- Covers a buffer tank running at 200 V DC, and carries both supply leads so that lifting it breaks the circuit.
- Datum: centre of the tank's rim plane. The rim is 174 long and about 92 wide.
- Tank tabs, 2.6 thick and 20 high: at x −85.3, 16 wide; at x +85.3, 9 wide, with a shoulder 16 high out to y 8. The lid must fit one way only.
- Leads: shrouded sockets with M10 x 1.5 outside threads, at x ±60.5.
- They drop onto 4 mm plugs, 19 long, whose tips stand 18 above the rim. Each holds with 3.5 N.
- A 12 mm finger must stay out until the plugs part. Gas and vapour must escape.
- Warm, damp air up to 50 °C.
- Yearly need: 5,000.

Contact can last for the plug's full 19 mm. The skirt therefore reaches 11.5 mm below the rim: after 19 mm of level lift the gap is 7.5 mm, still too small for a 12 mm finger. Nine vents, about 5 mm wide and 62 mm long, let gas out on the same terms.

The lid is injection moulded in clear PC with a 2.5 mm wall. The skirt has 4° of draft and the vents taper along the pull. Unscrewing cores form the M10 threads in two 16 mm bosses, which leaves about 3 mm of wall. The bosses end 18.5 mm above the rim, so the plug tips stay 0.5 mm inside.

Windows 17 and 13.5 mm wide fit over the tabs and locate the lid. Turned round, the 16 mm tab meets the narrower window and holds the lid up. Four ribs rest on the rim and carry the weight.

The model, in CadQuery:

```python
"""Lid, drawn in place on the tank: z = 0 is the bench, and the rim plane of the brief's datum lies at z = 105."""

import math
import cadquery as cq

LENGTH, WIDTH, HEIGHT = 185, 108, 125
RIM = 105
TAB_X, TAB_T, TAB_W = 85.3, 2.6, {-1: 16, 1: 9}  # the tab at -x is too wide for the window at +x
TAB_STEP_W = 3.5
LID_PLAN = (LENGTH / 2, (80, 46.5), (51, WIDTH / 2 + 0.5), (45.5, 48))
SKIRT_Z, SKIRT_DRAFT, LID_TOP, LID_WALL = 93.5, 4, 109, 2.5
CROWN_STEP, CROWN = 8, [7, 6.9, 6.6, 6.1, 5.5, 4.6, 2.6, 0.5, 0, 0, 0, 0, 0]  # the dome's rise, from the middle outward
VENTS, VENT_PITCH, VENT_W, VENT_L = 9, 10.3, 5, 62
BOSS_D, BOSS_TOP, LEAD_THREAD = 16, 123.5, 10  # the maker's leads screw in here by their shrouded 4 mm sockets, and part with the lid
SEAT_X, SEAT_Y = 64, 44  # ribs that lie on the rim
PLUG_X = 60.5


def normal(a, b):
    """The outward normal of the outline's side from a to b."""
    return cq.Vector(b[1] - a[1], a[0] - b[0]).normalized()


def plan(sizes, inset, radius):
    """The waisted outline of tank and lid, with bowed ends and four ears."""
    tip, (x, y), ear, waist = sizes
    bow = ((tip - x) ** 2 + y**2) / (2 * (tip - x))
    hub = cq.Vector(tip - bow, 0)
    flank, notch, top = normal((x, y), ear), normal(ear, waist), cq.Vector(0, 1)

    # centres of the corner fillets
    depth = inset + radius
    rise = flank.dot(cq.Vector(x, y) - hub) - depth
    run = math.sqrt((bow - depth) ** 2 - rise**2)
    corner_c = hub + flank * rise + cq.Vector(flank.y, -flank.x) * run
    ear_c = cq.Vector(*ear) - (flank + notch) * (depth / (1 + flank.dot(notch)))
    waist_c = cq.Vector(*waist) - (notch + top) * ((inset - radius) / (1 + notch.dot(top)))

    # start, middle and end of each fillet, from the right end round to the left
    bends = [
        [c + n * r for n in (a, (a + b).normalized(), b)]
        for c, a, b, r in (
            (corner_c, (corner_c - hub).normalized(), flank, radius),
            (ear_c, flank, notch, radius),
            (waist_c, notch, top, -radius),
        )
    ]
    bends += [[cq.Vector(-p.x, p.y) for p in reversed(bend)] for bend in reversed(bends)]

    first = bends[0][0]
    outline = cq.Workplane("XY").moveTo(first.x, -first.y)
    for s in (1, -1):
        outline = outline.threePointArc((s * (tip - inset), 0), first * s)
        for k, (start, middle, end) in enumerate(bends):
            if k:
                outline = outline.lineTo(s * start.x, s * start.y)
            outline = outline.threePointArc(middle * s, end * s)
    return outline.close().val()


def hood(inset):
    """The lid's domed body, or the room so far inside it."""
    half, rises = WIDTH / 2 + 2, CROWN[:0:-1] + CROWN
    sections = []
    for k, rise in enumerate(rises):
        edge, middle = LID_TOP + rise**2 / 20 - inset, LID_TOP + 0.5 + rise - inset
        sections.append(
            cq.Workplane("YZ", origin=((k + 1 - len(CROWN)) * CROWN_STEP, 0, 0))
            .moveTo(half, edge)
            .threePointArc((0, middle), (-half, edge))
            .lineTo(-half, SKIRT_Z - 1)
            .lineTo(half, SKIRT_Z - 1)
            .close()
            .val()
        )
    outlines = [
        plan(
            LID_PLAN,
            inset + (z - SKIRT_Z) * math.tan(math.radians(SKIRT_DRAFT)),
            4 - inset * 0.7,
        ).translate(cq.Vector(0, 0, z))
        for z in (SKIRT_Z, HEIGHT)
    ]
    return (
        cq.Workplane(obj=cq.Solid.makeLoft(sections))
        .intersect(cq.Workplane(obj=cq.Solid.makeLoft(outlines)))
        .faces(">Z")
        .edges()
        .fillet(3 - inset * 0.8)
    )


plugs = [(-PLUG_X, 0), (PLUG_X, 0)]

bosses = (
    cq.Workplane("XY", origin=(0, 0, LID_TOP - 1))
    .pushPoints(plugs)
    .circle(BOSS_D / 2)
    .extrude(BOSS_TOP - LID_TOP + 1, taper=1)
)

# the ribs widen by 1 degree toward the roof
seat_h = LID_TOP - RIM - 1.5
seat_draft = 2 * seat_h * math.tan(math.radians(1))
seats = (
    cq.Workplane("XY", origin=(0, 0, RIM + seat_h))
    .rarray(2 * SEAT_X, 2 * SEAT_Y, 2, 2)
    .rect(1.5 + seat_draft, 8 + seat_draft)
    .extrude(-seat_h, taper=1)
)

threads = (
    cq.Workplane("XY", origin=(0, 0, RIM))
    .pushPoints(plugs)
    .circle(LEAD_THREAD / 2)
    .extrude(HEIGHT - RIM)
)

vent = cq.Sketch().rect(VENT_W + 0.3, VENT_L).vertices().fillet(2)
vents = (
    cq.Workplane("XY", origin=(0, 0, HEIGHT - 7))
    .rarray(VENT_PITCH, 1, VENTS, 1)
    .placeSketch(vent)
    .extrude(-11, taper=2)
)

# windows for the tabs; the one at -x is open to the end
windows = (
    cq.Workplane("XY", origin=(0, 0, LID_TOP + 1))
    .moveTo(TAB_X, TAB_STEP_W / 2)
    .rect(TAB_T + 1.2, TAB_W[1] + TAB_STEP_W + 1)
    .moveTo(-TAB_X - 3, 0)
    .rect(TAB_T + 7.2, TAB_W[-1] + 1)
    .extrude(RIM - LID_TOP - 2, taper=2)
)

lid = (
    hood(0)
    .union(bosses)
    .edges(">Z")
    .fillet(1)
    .cut(hood(LID_WALL))
    .union(seats)
    .cut(threads)
    .cut(vents)
    .cut(windows)
)

result = lid
```
